Each lift motor of a cargo multicopter turns its propeller directly on this part, at up to 3,500 rpm, some motors upright and some upside down. Datum is the propeller-side face of the upper bearing, at the level of the fixed housing's end. Two 17 x 35 x 10 mm bearings fill 0 to 10 and 27 to 37 mm below it, with a spacer between their inner rings; a washer and M5 screw clamp the rings from the far end. Above datum, the rotor's bell seats at 13.5 mm. Stacked on it are the bell's 3.5 mm roof, a 21 mm adapter and an 18 mm propeller hub, all bored 12 mm. Four M4 screws on a 36 mm circle come down through adapter and bell. Thrust reaches about 400 N, torque 28 N·m. Rain gets in. 400 a year.

Bell, adapter and propeller must all run true to the bearings, so one turned piece carries every seat. Stainless 303 cuts freely and needs no coating on its fits.

The journal is ground to 17.005 mm, a light press in the bearings. It ends 0.3 mm inside the lower bearing's face, so the washer clamps the ring and not the shaft. A 22 mm collar stops the upper inner ring and lifts the flange 6.5 mm clear of the fixed housing.

The flange is 46 mm across and 7 mm thick, tapped for the four M4 screws. At 28 N·m each screw's share is 28 / (4 x 0.018) = 390 N. The bell is clamped between flange and adapter, so torque passes straight to the propeller and the journal carries only thrust and bending.

An 11.96 mm spigot, 34.5 mm long, runs through bell and adapter and 10 mm into the hub, and centres all three. The other end is tapped M5, 13 mm deep.

Where the journal meets the collar and the spigot meets the flange, a relief groove 1 mm wide and 0.3 mm deep is cut into journal and spigot right beside the shoulder. In a plain corner wheel and tool leave a radius, which can hold the bearing's ring and the bell off their faces and spoil their running; the ring is sure to clear only 0.3 mm. The grooves' own corners have a radius of 0.2 mm, which stays below the seats and spares the journal a sharp notch. Beside the grooves, 9 mm of journal is left under the upper bearing and 2.5 mm of spigot in the bell's roof.

CAD program (build123d, mm):

```python
"""Shaft. Its spigot centres bell, adapter and propeller. z points to the propeller; the datum, the upper bearing's face, is at z = 44"""

import math
from build123d import *

SEAT_Z = 21
STACK_H = 23
BASE_H = SEAT_Z + STACK_H
COLLAR_D = 22
SHAFT_D, SHAFT_START, FLANGE_D, FLANGE_Z, SPIGOT_D, SHAFT_END = 17.005, 7.3, 46, 50.5, 12, 92
BELL_ROOF = 57.5
HUB_PCD = 36
RELIEF_W, RELIEF_DEPTH, RELIEF_R = 1, 0.3, 0.2  # grooves beside the bearing's and the bell's shoulders, and the radius of their corners
UP = (Align.CENTER, Align.CENTER, Align.MIN)


def polar(radius, degrees):
    return radius * math.cos(math.radians(degrees)), radius * math.sin(math.radians(degrees))


def polygon(points, radius=0):
    """A polygon with rounded corners; a third number on a point is that corner's own radius."""
    with BuildSketch() as shape:
        with BuildLine():
            Polyline([tuple(p)[:2] for p in points], close=True)
        make_face()
        for p in points:
            if r := p[2] if isinstance(p, tuple) and len(p) > 2 else radius:
                fillet(shape.vertices().sort_by_distance(tuple(p)[:2])[0], r)
    face = shape.face()
    return face if face.normal_at().Z > 0 else -face


def turned(profile):
    """The section of a turned piece, from (radius, z) points."""
    return Plane.XZ * polygon(profile)


HUB_ANGLES = [45 + 90 * i for i in range(4)]
HUB_SCREWS = [polar(HUB_PCD / 2, angle) for angle in HUB_ANGLES]
SHAFT_PROFILE = [(SHAFT_D / 2 - 0.6, SHAFT_START), (SHAFT_D / 2, SHAFT_START + 0.6), (SHAFT_D / 2, BASE_H - RELIEF_W),
                 (SHAFT_D / 2 - RELIEF_DEPTH, BASE_H - RELIEF_W, RELIEF_R), (SHAFT_D / 2 - RELIEF_DEPTH, BASE_H, RELIEF_R), (COLLAR_D / 2, BASE_H), (COLLAR_D / 2, FLANGE_Z),
                 (FLANGE_D / 2, FLANGE_Z), (FLANGE_D / 2, BELL_ROOF), (SPIGOT_D / 2 - 0.02 - RELIEF_DEPTH, BELL_ROOF, RELIEF_R),
                 (SPIGOT_D / 2 - 0.02 - RELIEF_DEPTH, BELL_ROOF + RELIEF_W, RELIEF_R), (SPIGOT_D / 2 - 0.02, BELL_ROOF + RELIEF_W),
                 (SPIGOT_D / 2 - 0.02, SHAFT_END - 0.8), (SPIGOT_D / 2 - 0.8, SHAFT_END)]
END_THREAD = 13

with BuildPart() as shaft:
    revolve(turned([(0, SHAFT_START), *SHAFT_PROFILE, (0, SHAFT_END)]), Axis.Z)
    with Locations(HUB_SCREWS):
        Hole(4 / 2)
    with Locations((0, 0, SHAFT_START)):
        Cylinder(5 / 2, END_THREAD, align=UP, mode=Mode.SUBTRACT)
        Cylinder(4.2 / 2, END_THREAD + 3, align=UP, mode=Mode.SUBTRACT)

result = shaft.part
```
